A camera's tilt shaft runs between two of these posts at the rear of a climbing robot; 80 a year. Each stands on a 5 mm plate, and the shaft's axis is 48.5 mm above that plate's top. Two M3 screws come up through it, 5.5 mm behind and 3.5 mm before the axis, and reach 7 mm beyond it. The shaft turns in a plastic bush of 8 mm outside diameter, with 5 mm of length under its flange. If the camera jams, the gear drive pushes the shaft fore or aft with about 190 N at the nearer post. The camera's lead passes the top of the post and has to be tied there. Surroundings are wet.

The bush has 5 mm to sit in, so the post is a flat 5 mm plate. Laser-cut 6061-T6, anodised, gives the outline, and the foot is drilled and tapped. The bush is pressed in, and a laser-cut hole is too rough for that: it is cut small, and reamed so that it is 8 H7 once anodised.

It is 17 mm wide and 55.5 mm high. A jammed camera bends it in its stiff direction: 190 N × 48.5 mm = 9.2 N m on the 206 mm³ that the screw holes leave of 5 × 17²/6 = 241 mm³, or 45 MPa. The same moment pulls on the further screw with about 650 N, which an M3 bears.

Both M3 threads go into the foot's edge, in the middle of the thickness, 8 mm deep for the screws' 7 mm. That leaves 1 mm of metal on each side of the thread.

Above the 8 mm bush hole there are 3 mm of metal. The lead is tied at the top rear corner, through a drilled 3 mm hole for a 2.5 mm tie. A notch in the top edge doesn't hold it: it is open at the top, with no hole under it for the tie to close through, so the tie slips off the corner. The hole's centre is 3 mm from the top edge and 3 mm from the rear edge; that leaves 1.5 mm of metal to each edge and 2.1 mm to the bush hole. Both posts are the same part.

The model, in CadQuery:

```python
"""Tilt post, drawn flat: x points forward and y up, both from the robot's origin, and z runs through the thickness.
The top of the plate it stands on is at y = 62, and the shaft's axis at x = -226.5, y = 110.5."""

import cadquery as cq

PITCH = {3: 0.5, 4: 0.7, 5: 0.8, 6: 1, 8: 1.25}  # metric coarse threads
TAIL_Z = 62
TILT_BUSH = (6, 8, 6, 12)
TILT = (-226.5, 110.5)
POST_X = (-236, -219)
POST_TOP = 117.5
POST_T = 5
TIE_HOLE, TIE_HOLE_D = (POST_X[0] + 3, POST_TOP - 3), 3  # the camera's lead is tied through this hole


def tap(body, plane, points, size, depth):
    """Blind threads, and the core holes' run-out under them."""
    return (
        body.copyWorkplane(plane)
        .pushPoints(points)
        .circle(size / 2)
        .cutBlind(-depth)
        .copyWorkplane(plane)
        .pushPoints(points)
        .circle(core(size) / 2)
        .cutBlind(-(depth + 2 * PITCH[size]))
    )


def core(size):
    return round(size - PITCH[size], 1)


EDGE_THREAD = 8

POST_SCREWS = (POST_X[0] + 4, POST_X[1] - 4)

post = (
    cq.Workplane("XY", origin=(POST_X[0], TAIL_Z, 0))
    .box(POST_X[1] - POST_X[0], POST_TOP - TAIL_Z, POST_T, centered=False)
    .edges("|Z")
    .fillet(0.5)
    .copyWorkplane(cq.Workplane("XY", origin=(0, 0, POST_T)))
    .pushPoints([TILT])
    .hole(TILT_BUSH[1])
    .copyWorkplane(cq.Workplane("XY", origin=(0, 0, POST_T)))
    .pushPoints([TIE_HOLE])
    .hole(TIE_HOLE_D)
)

foot = cq.Workplane("XZ", origin=(0, TAIL_Z, POST_T / 2))
post = tap(post, foot, [(x, 0) for x in POST_SCREWS], 3, EDGE_THREAD)

result = post
```
